To hold down a pump's input torque, this valve piece must lift against a spring when the load signal reaches 127 bar at full stroke, and spill signal oil faster than a 0.8 mm orifice replaces it. It works in a hardened sleeve's 3 mm bore, chamfered 0.5 mm at the mouth and fed from 28 mm down with mineral oil at up to 280 bar; from the sleeve's end face, the spring's far seat stands 24 mm out, adjustable from 23.2 to 24.6 mm, with a 6 mm long nose inside the spring, and the sleeve moves up to 2.3 mm towards that seat as stroke falls. The spring has 69 N/mm, a free length of 21.8 mm and diameters of 10.4 mm outside and 6.4 mm inside, and runs into a 12 mm bore; yearly need is 1,000.

Opening at 127 bar takes 12.7 MPa x 7 mm² = 89 N, or 1.3 mm of spring compression. A 3 mm thick head leaves the spring 21 mm, which is 0.8 mm of compression; 0.5 mm of lift adds the rest.

The spill flat therefore starts 1 mm under the head: 0.5 mm for the sleeve's chamfer and 0.5 mm of lap. The chamfer also clears the corner that the grinding wheel leaves under the head. The flat lies 0.7 mm from the axis and frees 1.5 mm², three times the orifice's area, so the signal can drop.

A 5 mm stem centres the spring and meets the nose after 4 mm of lift, with 5.5 mm of the 10 mm needle still in its bore. With the sleeve fully forward and the seat screwed in, 4 - 2.3 - 0.8 = 0.9 mm of lift remains, enough to open.

The needle has only 0.012 mm of clearance, which wear would soon widen. So I turn the spool from bearing steel, mill the flat, then harden and grind it.

The part in FreeCAD (millimetres):

```python
"""Limiter spool."""

import FreeCAD as App
import Part
from FreeCAD import Vector

SPOOL_PLAY = 0.012
EDGE = 0.5
SEAT_T = 3
PLUNGER_NOSE = 6
SLEEVE_Z = -15
NEEDLE_D, NEEDLE_L, NEEDLE_FLAT, NEEDLE_LAP, NEEDLE_LIFT = 3, 10, 0.7, 0.5, 4
NEEDLE_LAND = EDGE + NEEDLE_LAP  # the lap begins behind the chamfer of the sleeve's bore
LIMITER_PLUNGER_Z = -39
SPRING_WIRE, SPRING_OUTER = 2, 10.4
SPRING_FITTED_LENGTH = SLEEVE_Z - SEAT_T - LIMITER_PLUNGER_Z  # holds the pump to 171 to 176 Nm from 149 to 207 bar at its outlet, which is 22 bar above the load signal


def rod(d, z0, z1):
    return Part.makeCylinder(d / 2, z1 - z0, Vector(0, 0, z0))


STEM_D = int(SPRING_OUTER - 2 * SPRING_WIRE - 0.5)
NEEDLE_TOP = SEAT_T + SPRING_FITTED_LENGTH - PLUNGER_NOSE - NEEDLE_LIFT

spool = rod(SPRING_OUTER, 0, SEAT_T).multiFuse([
    rod(STEM_D, SEAT_T, NEEDLE_TOP - EDGE),
    Part.makeCone(STEM_D / 2, STEM_D / 2 - EDGE, EDGE, Vector(0, 0, NEEDLE_TOP - EDGE)),
    rod(NEEDLE_D - SPOOL_PLAY, -NEEDLE_L, 0),
])
# spill flat
spool = spool.cut(Part.makeBox(NEEDLE_D, NEEDLE_D, NEEDLE_L,
                               Vector(NEEDLE_FLAT, -NEEDLE_D / 2, -NEEDLE_LAND - NEEDLE_L)))

result = spool.removeSplitter()
Part.show(result)
```
